Rice boils on this plate while steam comes up through it, and afterwards the spare water drains down through it.

It lies loose in a dished pot, on the tops of four upright lugs, 3 mm thick, at front, rear and both sides, reaching from 195 to 240 mm from the pot's axis. At the plate's underside the dish is 243.6 mm in radius, and it widens above. No opening may exceed 3.5 mm, even with the plate pushed to one side.

A handle of 6 mm rod will be welded on top near the front edge, its feet 45 mm either side of the centreline and 222 mm forward of the axis. Two hooks are welded underneath. Steam flow is 40 kg/h. A drained batch weighs 50 kg. It is lifted out and scrubbed every day. 200 a year, no special tooling.

The plate is a 485 mm disc of 2 mm 304 stainless, cut and perforated on a CNC punch with standard round tools.

Centred, it leaves 1.1 mm at the edge; pushed to one side, 2.1 mm. Both are below the 3.5 mm limit, and so are the 3 mm holes. There are 573 of them: one in the middle and twelve rings 17.5 mm apart, with holes about 15 mm apart along each ring. Together they open 4,050 mm². At atmospheric pressure 40 kg/h of steam is about 19 L/s, so it leaves at under 5 m/s, in many small jets.

Each hole has a coined countersink, 5 mm wide, on the food side, which leaves no sharp edge for the brush. The last ring is at 210 mm radius, so the margin outside it is plain and the handle's feet have solid metal to weld to.

Were the rim held all round, 50 kg would give about 50 MPa. Between four lugs it is more, so the sag needs a test.

The part in FreeCAD (millimetres):

```python
"""False bottom."""

import FreeCAD as App
import Part
from FreeCAD import Vector
from math import cos, pi, radians, sin

DISC_D = 485
RINGS = 12
RING_STEP = 17.5
HOLE_PITCH = 15
HOLE_D = 3
DIMPLE_D = 5
DISC_T = 2
RING_HOLES = [(k * RING_STEP, round(2 * pi * k * RING_STEP / HOLE_PITCH)) for k in range(1, RINGS + 1)]


def polar(centre, radius, angle):
    return centre + Vector(radius * cos(radians(angle)), radius * sin(radians(angle)), 0)


disc = Part.makeCylinder(DISC_D / 2, DISC_T)

# punched, with a coined countersink
sink = (DIMPLE_D - HOLE_D) / 2  # 90 degree countersink, as deep as it is wide
over = 1  # the punch runs past both faces
punch = Part.makeCylinder(HOLE_D / 2, DISC_T - sink + over, Vector(0, 0, -over)).fuse(
    Part.makeCone(HOLE_D / 2, DIMPLE_D / 2 + over, sink + over, Vector(0, 0, DISC_T - sink))
)

points = [Vector(0, 0, 0)] + [
    polar(Vector(0, 0, 0), r, 360 * k / count) for r, count in RING_HOLES for k in range(count)
]
disc = disc.cut([punch.translated(p) for p in points])

result = disc
Part.show(result)
```
